Design the keycap that covers two key positions side by side on a terminal keyboard. There are four on each keyboard, one of them turned by 90 degrees, which makes 600,000 a year.

Measure from the circuit board's top, at the switch's centre. The pitch is 19.05 mm both ways, and caps fill all the neighbouring positions. Three plungers carry the cap: the switch's in the middle, and a guide's 11.9 mm to each side. Each ends in a cross with bars 4.0 by 1.25 mm, which stands from a shoulder at 11.6 mm up to 15.2 mm.

The stroke is 3.6 mm at 0.6 N. Fully pressed, the cap must not touch the switch's flange, whose top is at 6.0 mm. The plungers sink into openings 5.8 mm wide in the switch and 5.7 mm in the guides, and whatever surrounds the crosses goes in with them.

Fingers land anywhere on it, all day. It should pull off for cleaning.

Struck near one end, a cap this wide would tip on a single plunger, so it has three sockets, at the centre and 11.9 mm to each side. It is injection-moulded ABS.

The skirt measures 37.1 by 18.05 mm, which leaves 1 mm to the next cap. It starts 9.9 mm above the board, so at full stroke it stands at 6.3 mm, 0.3 clear of the flange. The sides lean in by 13 degrees, which separates the tops for the fingers. The top is dished by 0.6 mm and still 1.4 mm thick at its lowest. The walls are 1.2 mm.

The sockets are 5.5 mm across at the mouth, to enter the 5.7 mm openings, and seat on the plungers' shoulders. Each cross is 4.14 by 1.21 mm at the mouth and narrows with draft to 4.10 by 1.17 at half depth. It therefore grips the 1.25 mm bars by 0.08 mm and is free along their length: tight enough to stay on, and it can still be pulled off.

The model, in FreeCAD:

```python
"""Double cap."""

from math import radians, tan

import FreeCAD as App
import Part
from FreeCAD import Vector

SIDES = (-1, 1)
U = 19.05
CAP_LOW, CAP_H, CAP_WALL = 9.9, 9.9, 1.2  # above the board; pressed, the skirt stays 0.3 over the switch's flange
HOUSING_TOP, STEM_TOP, SOCKET_D = 11.6, 15.2, 5.5  # MX switch
GUIDE_X = 11.9


def rounded_rect(length, width, r, z):
    x, y = length / 2 - r, width / 2 - r
    corners = ((x, y), (-x, y), (-x, -y), (x, -y))
    arcs = [
        Part.makeCircle(r, Vector(cx, cy, z), Vector(0, 0, 1), 90 * i, 90 * (i + 1))
        for i, (cx, cy) in enumerate(corners)
    ]
    edges = []
    for arc, following in zip(arcs, arcs[1:] + arcs[:1]):
        start = arc.valueAt(arc.LastParameter)
        end = following.valueAt(following.FirstParameter)
        edges += [arc, Part.makeLine(start, end)]
    return Part.Wire(edges)


def cap_body(units, wall):
    sag, w = 0.6, units * U - 1
    length, width, r = w - 2 * wall, U - 1 - 2 * wall, 3.4 - wall
    height = CAP_H - 1.7 * wall
    inset = height * tan(radians(13))
    bottom = rounded_rect(length, width, r, CAP_LOW)
    top = rounded_rect(length - 2 * inset, width - 2 * inset, r - inset, CAP_LOW + height)
    body = Part.makeLoft([bottom, top], True, True)
    if not wall:  # dished for the finger
        r = (w - 4.4) ** 2 / (8 * sag)
        dish = Part.makeCylinder(r, U, Vector(0, -U / 2, CAP_LOW + CAP_H + r - sag), Vector(0, 1, 0))
        body = body.cut(dish)
    return body


def tapered_slot(x, length, width):
    height = STEM_TOP + 0.4 - HOUSING_TOP
    inset = height * tan(radians(0.51))
    a, b = length / 2, width / 2
    # a wedge narrows along its y, so it is stood up afterwards
    slot = Part.makeWedge(-a, 0, -b, -b + inset, -a + inset, a, height, b, b - inset, a - inset)
    slot.rotate(Vector(0, 0, 0), Vector(1, 0, 0), 90)
    slot.translate(Vector(x, 0, HOUSING_TOP))
    return slot


def make_cap(units):
    sockets = [0, *(s * GUIDE_X for s in SIDES)]
    cap = cap_body(units, 0).cut(cap_body(units, CAP_WALL))
    socket_h = CAP_LOW + CAP_H - 1.5 - HOUSING_TOP
    for x in sockets:
        socket = Part.makeCone(
            SOCKET_D / 2, SOCKET_D / 2 + socket_h * tan(radians(0.6)), socket_h, Vector(x, 0, HOUSING_TOP)
        )
        cap = cap.fuse(socket)
    for x in sockets:
        for length, width in ((4.14, 1.21), (1.21, 4.14)):  # MX socket, 4.1 by 1.17 at half depth, held to 0.02
            cap = cap.cut(tapered_slot(x, length, width))
    return cap.removeSplitter()


result = make_cap(2)
Part.show(result)
```
